- Pull rod between a crane's shackle and the piston of a vacuum lifter. At proof load it carries (300 + 24) x 9.81 = 3.2 kN. Heights are from its foot.
- Piston: the foot stands on a ledge, 58 mm inside, in a 70.5 mm bore. Steel stops with a 57 mm hole lie 45 above the ledge. The spindle must rise 31 before it lifts them through a 2 mm washer.
- Guide: a bronze bush, 52 mm bore before it is pressed in, lies from 206 to 271 with the spindle down, and a wiper up to 278. Total travel is 176.
- Valve: two toothed sleeves, 28 mm outside, fill the foot up to 63. M6 set screws hold them at 6 and 57, one in line with the shackle's pin and one 45 degrees from it. A 14 mm shaft reaches up to 85.5.
- Shackle: 22 mm pin at 311, jaw 48 mm, lugs of 18 mm radius.
- Rain and stone dust.
- 300 a year.

Strength is not what sizes this rod. The weakest section, beside the eye, has about 770 mm², so 3.2 kN gives 4 MPa. The 52 mm bush and the 28 mm sleeves decide: they leave 12 mm of wall for the set screws' threads.

It is turned from C45 in one piece with its collar, so the load crosses no joint. The rod is ground and hard-chromed against rain and grit. Its 51.8 mm leaves play for the chrome and for the bush closing as it is pressed in.

- **Collar:** 70 mm wide and 12 thick, which is the 45 mm of height less the 31 mm rise and the washer. A 2 mm fillet joins it to the rod.
- **Head:** the full rod wouldn't enter the 48 mm jaw, so flats bring it to 30 mm. They end 7 mm below the lugs and still stay above the wiper.
- **Set screws:** they end below the surface, because the upper one passes into the bush.
- **Bore:** 16 mm wide to 90 mm depth, clear of the valve's shaft.

The part in FreeCAD (millimetres):

```python
"""Spindle."""

import math

import FreeCAD as App
import Part
from FreeCAD import Vector

FLOOR = 16
LEDGE_H = 29
SPINDLE_D, SPINDLE_TOP, FLATS_H, FLATS_W, EYE_D, EYE_DOWN = 52, 384, 53, 30, 23, 28
SPINDLE_PLAY, CENTRE_D = 0.2, 5  # the chrome and the bush's press fit each take 0.04 of the play
COLLAR_D = 70
COLLAR_T = 12
COLLAR_R = 2
SPINDLE_Z = FLOOR + LEDGE_H
SPINDLE_L = SPINDLE_TOP - SPINDLE_Z
CAM_D = 28
CAMS_L = 63
SET_IN = 6
SET_SEAT_D = 7
SET_SEAT = 1.5
SHAFT_ROOM_D = 16
SHAFT_ROOM = 90
SET_HOLES = [(90, SET_IN), (45, CAMS_L - SET_IN)]  # turn, height

ROD_R = (SPINDLE_D - SPINDLE_PLAY) / 2
COLLAR_OUTSIDE = [(COLLAR_D / 2 - 1, 0), (COLLAR_D / 2, 1), (COLLAR_D / 2, COLLAR_T - 0.5), (COLLAR_D / 2 - 0.5, COLLAR_T), (ROD_R + COLLAR_R, COLLAR_T)]
SPINDLE_OUTSIDE = [(ROD_R, COLLAR_T + COLLAR_R), (ROD_R, SPINDLE_L - 0.5), (ROD_R - 0.5, SPINDLE_L)]
SPINDLE_BORE = [(SHAFT_ROOM_D / 2, CAMS_L), (CAM_D / 2, CAMS_L), (CAM_D / 2, 0.5), (CAM_D / 2 + 0.5, 0)]

ends = [(CENTRE_D / 2, SPINDLE_L), (0, SPINDLE_L - CENTRE_D / 2), (0, SHAFT_ROOM + 0.18 * SHAFT_ROOM_D), (SHAFT_ROOM_D / 2, SHAFT_ROOM)]

# half section, from the rod's foot round to the collar, closed by the collar's fillet
points = [Vector(r, 0, z) for r, z in SPINDLE_OUTSIDE + ends + SPINDLE_BORE + COLLAR_OUTSIDE]
reach = COLLAR_R * (1 - math.sqrt(0.5))
fillet = Part.Arc(points[-1], Vector(ROD_R + reach, 0, COLLAR_T + reach), points[0]).toShape()
outline = Part.Wire(Part.makePolygon(points).Edges + [fillet])
spindle = Part.Face(outline).revolve(Vector(0, 0, 0), Vector(0, 0, 1), 360)

cutters = []
for y in (FLATS_W / 2, -FLATS_W / 2 - SPINDLE_D):
    cutters.append(Part.makeBox(SPINDLE_D, SPINDLE_D, FLATS_H, Vector(-SPINDLE_D / 2, y, SPINDLE_L - FLATS_H)))
cutters.append(Part.makeCylinder(EYE_D / 2, 2 * SPINDLE_D, Vector(0, -SPINDLE_D, SPINDLE_L - EYE_DOWN), Vector(0, 1, 0)))
for turn, h in SET_HOLES:
    out = Vector(math.cos(math.radians(turn)), math.sin(math.radians(turn)), 0)
    axis = Vector(0, 0, h)
    cutters.append(Part.makeCylinder(6 / 2, COLLAR_D, axis, out))
    cutters.append(Part.makeCylinder(SET_SEAT_D / 2, COLLAR_D, axis + out * (ROD_R - SET_SEAT), out))

for cutter in cutters:
    spindle = spindle.cut(cutter)

result = spindle.removeSplitter()
Part.show(result)
```
